- Gives a light robot grip on smooth floors, at the rim of one paper wheel face.
- It sits on a rim plate 0.5 mm thick. Datum: the plate's outer edge, x = 0, x outward. That edge runs from y = -18.6 to 18.9 mm.
- The paper behind the plate ends at x = -1.5; the tread must not lie on it.
- The wheel stands on the leading corner of each face. The contact point wanted is near x = 1, y = -22, beyond the plate's end.
- The trailing end must stay close to the plate, as a crease runs 1.4 mm from it.
- Load: up to 2.6 N on that one corner, rolling at 40 rpm.
- Faces stack when the wheel folds, so keep it thin.
- 60 a year, with no budget for steel moulds.

The grip has to sit on a corner that the plate itself doesn't reach. I cure two-part silicone round the plate's primed edge in a hand mould: it bonds as it sets, and the mould costs little.

The bead is 2.5 mm wide. It covers the plate's outer 1.5 mm, stopping where the paper begins, and stands 1 mm beyond the edge as the running surface. There is 0.6 mm of rubber on each side of the plate, so the whole is 1.7 mm thick.

At the leading end the bead runs on to y = -22.1, 3.5 mm past the plate's end at y = -18.6. That puts soft rubber at the contact corner. A tip of rubber alone would be too weak to stand on. About 2.3 N of the 2.6 N presses it inward, some 3 mm from y = -18.6; with silicone of about 2 MPa and a section of 1.7 x 2.5³ / 12 = 2.2 mm⁴, it would bend by 2.3 x 3³ / (3 x 2 x 2.2) = 4.7 mm, more than its own length. So it would fold, and the wheel would drop about 1 mm onto the bead at the plate's corner. I have therefore asked the plate's designer to run its outer 3 mm on by 2.4 mm as a tongue, to y = -21, and the bead is drawn to fit round it. This leaves 1.1 mm of rubber past the tongue's end, which keeps its hard corner off the floor. The load lands some 0.6 mm past that end. Even if the rubber there gives way, the wheel drops by only 1 x 0.6 / 3 = 0.2 mm before it stands on the bead round the tongue. No tread may be cured on a plate that lacks the tongue. At the trailing end the bead covers the plate by 0.6 mm at the outer edge and 1.3 mm beside the paper, which still stops short of the crease.

All edges except those next to the paper are rounded at 0.7 mm.

The part in CadQuery (millimetres):

```python
"""Narrow tread.

x counts from the wheel's axle: the plate's outer edge, x = 0 in the brief, lies at x = 48.18 here.
y is as in the brief, and the plate fills z = 0 to 0.5.
"""

from math import atan2, cos, hypot, radians, sin, sqrt
import cadquery as cq

HUB_R = 14.5  # the creases touch this circle where they start, so the corners of the hub lie on it
CORNER_R, CORNER_RISE = 48.5, 16  # outer ends of the creases
TREAD_R = 56.5
NARROW_SPAN = 32.5
STIFFENER_W, STIFFENER_T = 8, 0.5
STIFFENER_BACK, STIFFENER_LEAD = 1.4, 2  # its ends stay just clear of the creases
STIFFENER_TONGUE_W, STIFFENER_TONGUE_L = 3, 2.4  # its outer part runs on into the tread's tip, which would fold without it
TREAD_W, TREAD_CROWN, TREAD_WALL, TREAD_TIP, TREAD_ROUND = 2.5, 1, 0.6, 1.5, 0.7

# One face, flat about z = 0, x outward along its middle.
half, reach = radians(NARROW_SPAN / 2), sqrt(CORNER_R**2 - HUB_R**2)
across = reach * sin(half)
step, chord, run = HUB_R * sin(half), HUB_R * cos(half), reach * cos(half)
width, lean = hypot(CORNER_RISE, across), atan2(across, CORNER_RISE)
face_end = sqrt(TREAD_R**2 - (chord + across + TREAD_TIP * sin(lean)) ** 2)
slope, flare = width / run, atan2(width, run)


def trailing(x, back=0.0):
    """The point at x on a face's trailing crease, or on a line that far inside it."""
    return x, slope * (x - step) - back / cos(flare)


outer = face_end - TREAD_CROWN
inner, lead = outer - STIFFENER_W, STIFFENER_LEAD - width
root, end = outer - STIFFENER_TONGUE_W, lead - STIFFENER_TONGUE_L
tongue = [(root, lead), (root, end), (outer, end)]
points = [(inner, lead), *tongue, trailing(outer, STIFFENER_BACK), trailing(inner, STIFFENER_BACK)]
stiffener = cq.Workplane("XY").polyline(points).close().extrude(STIFFENER_T)

tip, heel = -width - TREAD_TIP, trailing(outer, STIFFENER_BACK)[1] + TREAD_WALL
bead = (
    cq.Workplane("XY")
    .box(TREAD_W, heel - tip, STIFFENER_T + 2 * TREAD_WALL)
    .translate((face_end - TREAD_W / 2, (tip + heel) / 2, STIFFENER_T / 2))
    .edges("|X or >X")
    .fillet(TREAD_ROUND)
    .cut(stiffener)
)

result = bead
```
